Each corner of a racing quadcopter needs an arm to carry its motor 110 mm from the craft's centre, and to take the blow for that motor when the craft hits a gate. Measured outwards from that centre, two M3 bolts pass through at 21.6 and 36 mm, and plates grip the arm above and below as far as 41 mm; three identical arms meet it at the centre, 90° apart. The motor is 27.9 mm across and stands on top, on four M3 screws in a 16 x 19 mm cross turned 45° to the arm, with its shaft end 0.3 mm below its foot and its leads lying along the arm's top. Thrust is 10 N upwards, and the arm's own bending may lift the motor 0.5 mm at most; the arm may weigh 15 g. Production is 4,000 a year, plus spares.

Stiffness within 15 g decides this part. In 7075-T6, 10.2 mm wide and 4 mm thick, a solid arm would weigh 15.4 g. Two pockets 2.6 mm deep in the underside bring it to 13 g and leave the top flat for the leads. The pocketed section still holds the arm's own rise to 10 x 69³ / (3 x 71,700 x 33) = 0.46 mm.

The root is a 90° point, so four arms butt and brace each other. The tip runs 21 mm past the motor's axis, 7 mm beyond its body, and in a blow along the arm strikes before the motor does. Radial slots take both pitches of the motor's cross, and a 7 mm hole clears the shaft. The outline is routed from sheet and chamfered 0.7 mm on both faces, which keeps sharp edges off the leads. Anodising follows.

The part in CadQuery (millimetres):

```python
"""Arm."""

import math
import cadquery as cq

MOTOR_RADIUS = 110                      # centre to motor axis
ARM_T = 4
ARM_CHAMFER = 0.7
M3_CLEAR = 3.2
STACK_PITCH = 30.5                      # the standard 30.5 x 30.5 board pattern
INNER_BOLT, OUTER_BOLT = STACK_PITCH / math.sqrt(2), 36
FOOT_SHORT, FOOT_LONG = 16, 19          # the standard 16 x 19 motor cross
SHAFT_RELIEF_D = 7
ROOT_GAP = 0.02                         # the four mitred roots butt at the centre and key each other
ARM_POCKETS, POCKET_W, POCKET_DEPTH = [(6, 17), (50, 103)], 5.4, 2.6     # in the arm's underside, from and to; they take mass from the aluminium
ARM_HALF = [(0, 137.4, 3.1), (5.8, 120.7, 3), (13.7, 117.5, 4), (7.2, 110, 3.5), (12.4, 103, 5), (5.1, 94, 12), (5.1, 5.1 + ROOT_GAP, 1), (0, ROOT_GAP, 1)]


def whole(half):
    """The corners of a symmetric outline."""
    return half + [(-x, y, r) for x, y, r in reversed(half) if x]


def rounded(corners):
    """A face from corners (x, y, radius)."""
    points = [(x, y) for x, y, _ in corners]
    face = cq.Sketch().polygon(points + points[:1])
    for x, y, radius in corners:
        if radius:
            face = face.vertices(cq.selectors.NearestToPointSelector((x, y, 0))).fillet(radius).reset()
    return face


FOOT_ANGLES = (45, 135, 225, 315)

arm = (
    cq.Workplane("XY")
    .placeSketch(rounded([(y, x, r) for x, y, r in whole(ARM_HALF)]))      # pointed root
    .extrude(ARM_T)
    .faces("|Z").edges().chamfer(ARM_CHAMFER)
    .pushPoints([(INNER_BOLT, 0), (OUTER_BOLT, 0)])
    .circle(M3_CLEAR / 2)
    .cutThruAll()
)
arm = arm.cut(
    cq.Workplane("XY", origin=(MOTOR_RADIUS, 0, 0))
    .circle(SHAFT_RELIEF_D / 2)
    .polarArray((FOOT_SHORT + FOOT_LONG) / 4, FOOT_ANGLES[0], 360, 4)
    .slot2D((FOOT_LONG - FOOT_SHORT) / 2 + M3_CLEAR, M3_CLEAR)
    .extrude(ARM_T)
)
for start, end in ARM_POCKETS:
    arm = arm.cut(
        cq.Workplane("XY", origin=((start + end) / 2, 0, 0))
        .slot2D(end - start, POCKET_W)
        .extrude(POCKET_DEPTH)
    )

result = arm
```
